- Two scissor arms cross on a pin; this part keeps the outer arm from sliding off it.
- The pin is 45 mm in diameter. Its flat end stands 0.5 mm proud of the arm and has three M8 threads, 20 mm deep, on a 26 mm circle.
- The arm turns on a bush of 50 mm outside diameter, flush with the arm's face. Arm and pin turn by 100° against each other.
- Side load: about 2 kN, when the truck leans with a load.
- Room: a fixed steel track passes 14.5 mm beyond the pin's end, screw heads included.
- Two to a truck, 120 a year.

A plain disc is enough, because it only retains. It is cut from 6 mm S355 plate, 76 mm across, with three 9 mm holes.

The diameter is set by what it should touch. It reaches 13 mm beyond the bush all round, so side load goes from the steel arm into the cap and not through the bush's thin edge. Clamped to the pin's end, it keeps the 0.5 mm gap to the arm, which stays free to swing.

Thickness is limited by the track. The cap takes 6 mm and a low button head about 4.4 mm, which leaves 4.1 mm of the 14.5. Socket cap heads, 8 mm high, would leave only 0.5 mm. Three screws also stop the cap from turning with the arm, which a single central screw would resist only by friction.

The model, in build123d:

```python
"""Centre cap."""

import math
from build123d import *

CLEAR = {3: 3.4, 4: 4.5, 5: 5.5, 6: 6.6, 8: 9, 10: 11, 12: 13.5, 16: 17.5, 20: 22}
CAP_PCD = 26


def polar(d, angles, centre=(0, 0)):
    return [(centre[0] + d / 2 * math.cos(math.radians(a)), centre[1] + d / 2 * math.sin(math.radians(a))) for a in angles]


def circle_of(d, count, start=0, centre=(0, 0)):
    return polar(d, [start + 360 * k / count for k in range(count)], centre)


def discs(points, d, mode=Mode.ADD):
    with Locations(*points):
        Circle(d / 2, mode=mode)


def holes(points, d):
    discs(points, d, Mode.SUBTRACT)


with BuildPart() as part:
    with BuildSketch():
        Circle(38)
        holes(circle_of(CAP_PCD, 3), CLEAR[8])
    extrude(amount=6)

result = part.part
```
